A toy that rolls along a string runs on two wheels in line, and this is the one that isn't driven. It turns at about 60 rpm on a fixed 2 mm steel pin, greased, between two boss faces 12.4 mm apart, with the string in the middle of that gap. A rubber tyre is stretched onto it: 5.6 mm wide and 22.2 mm in bore when free, with an inner groove 0.56 mm deep that narrows from 1.5 to 0.5 mm. The tyre must not creep sideways off the wheel. If a child leans on the tilted toy, this wheel carries up to 45 N. Indoor use, 50,000 a year.

The wheel has to run freely on plain steel and keep its tyre. Injection-moulded acetal slides well on a greased pin, so no bush is needed; the bore is 2.15 mm and parallel. The hub is 12 mm long, which leaves 0.2 mm of end play a side and keeps the wheel square to the string. At 45 N the bore sees only 45 / (2.15 × 12) = 1.7 MPa.

The rim is 22.8 mm across, so the tyre is stretched by 0.6 mm and grips. A ridge 0.5 mm high round the middle sits in the tyre's groove and stops it walking off. The rim is 5 mm wide, just inside the tyre's edges.

A solid wheel would sink and go out of round as it cools. Both faces are therefore hollowed to a 1.2 mm web, with a 1.2 mm rim and a 1 mm ring inside it. Four short ribs on each face tie ring and rim together.

The part in build123d (millimetres):

```python
"""Idle wheel. The driven wheel shares this code; the clutch is that wheel's alone, and isn't cut here."""

from math import radians, tan
from build123d import *

DRAFT = 1
FINE_DRAFT = 0.6  # of the hub's outside
RUN = 0.2  # the bore's lead-in, and the ribs' corners and setback from the rim's edge
GEAR_PLAY = 0.15  # play of the wheel's bore, which is parallel, on its pin
SLIP = 0.1  # play of a captive part in its seat
LEAD_IN = 0.3
RIB = 1
PIN = 2
HUB = 4.3
HUB_END = 6
CLUTCH_T = 0.8
CLUTCH_RAMP = 33  # degrees
NOTCHES, NOTCH_R, NOTCH_DEPTH = 24, 7.45, 0.4
RIM_D = 22.8
RIM_W, RIDGE, WHEEL_RING, WHEEL_RIBS, WEB = 5, 0.5, 17.6, 4, 1.2
UP = (Align.CENTER, Align.CENTER, Align.MIN)


def lean(height, angle=FINE_DRAFT):
    return height * tan(radians(angle))


def core(d, z0, z1, angle=FINE_DRAFT):
    """A round boss or core pin, d across at z0, that narrows by the draft toward z1."""
    with BuildPart() as pin:
        with Locations(Plane((0, 0, z0), x_dir=(1, 0, 0), z_dir=(0, 0, z1 - z0))):
            Cone(d / 2, d / 2 - lean(abs(z1 - z0), angle), abs(z1 - z0), align=UP)
    return pin.part


def turned(*points):
    """A solid of revolution about Z through (radius, z) points."""
    with BuildPart() as body:
        with BuildSketch(Plane.XZ):
            Polygon(*points, align=None)
        revolve(axis=Axis.Z)
    return body.part


def seat(d, z0, z1, lead=LEAD_IN):
    """A parallel bore from its mouth at z0 to z1, with a lead-in."""
    way = 1 if z1 > z0 else -1
    return turned((0, z0), (d / 2 + lead, z0), (d / 2, z0 + way * lead), (d / 2, z1), (0, z1))


def running_bore(pin, z0, z1):
    """The bore of a gear or wheel, with a lead-in at z0."""
    return seat(pin + GEAR_PLAY, z0, z1, RUN)


def drafted(sketch, z0, z1, angle=FINE_DRAFT):
    """A sketch, laid at z0 and drawn to z1, narrowing by the draft."""
    way = (0, 0, 1 if z1 > z0 else -1)
    with BuildPart() as body:
        for face in sketch.faces():
            with BuildPart() as prism:
                extrude(face.moved(Pos(0, 0, z0)), abs(z1 - z0), dir=way)
                if angle:
                    draft([f for f in prism.faces() if abs(f.normal_at().Z) < 0.5], Plane((0, 0, z0), z_dir=way), angle)
    return body.part


def pad(size, corner, at=(0, 0)):
    with BuildSketch() as outline:
        with Locations(at):
            RectangleRounded(*size, corner)
    return outline.sketch


def hollow(outer, inner, z0, z1):
    """A ring-shaped recess from a face at z0 down to a web at z1."""
    slope = lean(abs(z1 - z0), DRAFT)
    return turned((inner / 2, z0), (outer / 2, z0), (outer / 2 - slope, z1), (inner / 2 + slope, z1))


def detent(tip):
    """The right-angled outline of a clutch notch or nose, pointing along +X to the radius tip; the flank on +Y drives."""
    back, slope = NOTCH_DEPTH + CLUTCH_T / 2, tan(radians(CLUTCH_RAMP))
    with BuildSketch() as outline:
        Polygon((tip, 0), (tip - back, back / slope), (tip - back, -back * slope), align=None)
        fillet(outline.vertices().sort_by(Axis.X)[-1], RUN)
    return outline.sketch


driven = False

r, edge = RIM_D / 2, RIM_W / 2
side = [(r + RIDGE, RIDGE / 2), (r, RIDGE * 1.5), (r, edge - LEAD_IN), (r - LEAD_IN, edge)]
with BuildPart() as body:
    add(turned((0, -edge), *[(x, -z) for x, z in side[::-1]], *side, (0, edge)))
    for way in (1, -1):
        add(hollow(RIM_D - 2 * WEB, WHEEL_RING, way * edge, way * WEB / 2), mode=Mode.SUBTRACT)
        if driven and way > 0:  # the clutch's notches
            with BuildSketch(Plane.XY.offset(WEB / 2)):
                Circle(NOTCH_R)
                with PolarLocations(0, NOTCHES):
                    add(detent(NOTCH_R + NOTCH_DEPTH))
            extrude(amount=edge, mode=Mode.SUBTRACT)
            add(turned((0, edge), (NOTCH_R + LEAD_IN, edge), (NOTCH_R - LEAD_IN, edge - 2 * LEAD_IN), (0, edge - 2 * LEAD_IN)), mode=Mode.SUBTRACT)
            add(core(HUB, WEB / 2, HUB_END - WEB - SLIP))
        else:
            add(core(WHEEL_RING - 2 * RIB, way * edge, way * WEB / 2, DRAFT), mode=Mode.SUBTRACT)
            add(core(HUB, way * WEB / 2, way * HUB_END))
        with PolarLocations((RIM_D - WEB + WHEEL_RING - RIB) / 4, WHEEL_RIBS):
            add(drafted(pad(((RIM_D - WHEEL_RING) / 2, RIB), RUN), way * WEB / 2, way * (edge - RUN), DRAFT))
    add(running_bore(PIN, -HUB_END, HUB_END), mode=Mode.SUBTRACT)

result = body.part
```
